Light at 850 nm has to pass between chips on a circuit board and eight fibres that lie parallel to it. Design the optical part that joins them. Zero is the fibres' end face and the board's surface.

Eight channels at 0.25 pitch sit on two chips, 0.15 high, centred 2.0 from the fibre face. Their driver chips, 0.25 high, reach to 5.3, with bond wires above. The fibres end 1.9 above the board in a ferrule 5 wide and 2 high, which has two holes of 0.8, 1.8 either side of the middle. The part must locate it.

A spring clip, 4.8 wide, holds the ferrule on. It passes over the part 3.2 above the board and needs a hold at the far end, about 7 from the fibre face. The next such part is centred 5.8 to the side, and a processor starts at 8.6. The part is aligned, then glued. Expect 85 °C; 200,000 a year.

Sixteen lenses, a mirror and locating pins in one piece call for injection moulding in a clear plastic that stands the heat: PPSU, with an index of 1.64.

A row of lenses over the chips makes the light parallel, a 45° face turns it, and a second row focuses it into the fibres. The face needs no coating: total reflection starts at asin(1/1.64) = 37.6°. Focal lengths of 0.35 and 0.45 give lens caps about 0.24 across, which just fit the 0.25 pitch.

Underneath, a room of 5.7x4.1 and 0.535 high covers chips and wires, and the rim round it takes the glue.

Two pins, 0.795 across, enter the ferrule's holes. One is round and locates; the other is cut to a diamond, so it stops rotation without fighting the holes' spacing.

The block is 7.5x5.4x3.2. Its far end slopes, so the clip rides down, and then steps in by 0.5 below a ledge that holds it.

CAD program (CadQuery, mm):

```python
"""Lens block."""

import cadquery as cq

HEIGHT = 8.5
CARD_T = 1.0
BOARD_SEAT = HEIGHT - 2.25  # the board's far face, in the heights of the housing round it
BOARD_Z = BOARD_SEAT - CARD_T  # the board's surface under this part, in the same heights; BEAM_Z is the fibres' height above it
NOSE_TOP = 10
NOSE_BOTTOM = -3.3
CORE_DRAFT = 2
AXIS = (NOSE_TOP + NOSE_BOTTOM) / 2
FIBRE_PITCH = 0.25
LENS = (7.5, 5.4, 3.2)
LENS_PIN = (0.8, 1.2)
LENS_PIN_Y = 1.8
LENS_PIN_PLAY = 0.005
BEAM_X, BEAM_Z, LENS_ROOM, LENS_WINDOW, LENS_LEDGE = 2, BOARD_Z - AXIS, (5.7, 4.1), (2.3, 0.8), 0.5
INDEX, DIE_LENS, FIBRE_LENS = 1.64, (0.35, 0.035), (0.45, 0.026)  # refractive index at 850 nm; focal length and height of the lenses
ARRAY = (0.45, 0.95, 0.15)


def oblong(x0, x1, width, y=0, r=0.4):
    """A rounded rectangle from x0 to x1, about y."""
    return cq.Sketch().push([((x0 + x1) / 2, y)]).rect(x1 - x0, width).reset().vertices().fillet(r)


def lens_row(foci, focus):
    """Eight lenses whose foci lie in the given plane."""
    radius = focus * (INDEX - 1)
    return (
        cq.Workplane(foci)
        .workplane(offset=focus + radius)
        .rarray(FIBRE_PITCH, 1, 8, 1)
        .sphere(radius, direct=cq.Vector(1, 0, 0))
    )


def make_lens_block():
    length, width, height = LENS
    notch = BEAM_Z - 0.3
    die_foci = cq.Plane(origin=(BEAM_X, 0, ARRAY[2]), xDir=(0, 1, 0), normal=(0, 0, 1))
    fibre_ends = cq.Plane(origin=(0, 0, BEAM_Z), xDir=(0, 1, 0), normal=(1, 0, 0))

    # the clip rides down the slope at the rear and catches under the ledge
    lens = (
        cq.Workplane("XZ")
        .polyline([(0, 0), (length - LENS_LEDGE, 0), (length - LENS_LEDGE, BEAM_Z), (length, BEAM_Z),
                   (length - 0.05, BEAM_Z + 0.3), (length - 0.9, height), (0, height)])
        .close()
        .extrude(width / 2, both=True)
    )

    # one row of lenses over the dies and one before the fibres; between them the light runs parallel
    room = (
        cq.Workplane("XY")
        .placeSketch(oblong(0.7, 0.7 + LENS_ROOM[0], LENS_ROOM[1]))
        .extrude(ARRAY[2] + sum(DIE_LENS), taper=CORE_DRAFT)
    )
    window = (
        cq.Workplane(fibre_ends)
        .placeSketch(oblong(-LENS_WINDOW[0] / 2, LENS_WINDOW[0] / 2, LENS_WINDOW[1], r=0.2))
        .extrude(sum(FIBRE_LENS), taper=CORE_DRAFT)
    )
    lens = lens.cut(room).union(lens_row(die_foci, DIE_LENS[0]))
    lens = lens.cut(window).union(lens_row(fibre_ends, FIBRE_LENS[0]))

    # the 45 degree mirror
    mirror = (
        cq.Workplane("XZ")
        .polyline([(BEAM_X + BEAM_Z - height, height), (BEAM_X + BEAM_Z - notch, notch),
                   (length - 2, notch), (length - 1.9, height)])
        .close()
        .extrude(1.5, both=True)
    )
    lens = lens.cut(mirror)

    # a round pin locates the ferrule, and a diamond pin keeps it from turning
    pins = (
        cq.Workplane(fibre_ends)
        .pushPoints([(-LENS_PIN_Y, 0), (LENS_PIN_Y, 0)])
        .circle((LENS_PIN[0] - LENS_PIN_PLAY) / 2)
        .extrude(-LENS_PIN[1])
    )
    lens = lens.union(pins).faces("<X").edges().chamfer(0.1)
    diamond = (
        cq.Workplane(fibre_ends)
        .polyline([(0.3, 0), (0, 0.55), (-0.3, 0), (0, -0.55)])
        .close()
        .extrude(-LENS_PIN[1])
    )
    relief = cq.Workplane(fibre_ends).rect(1, 1).extrude(-LENS_PIN[1]).cut(diamond)
    return lens.cut(relief.translate((0, LENS_PIN_Y, 0)))


result = make_lens_block()
```
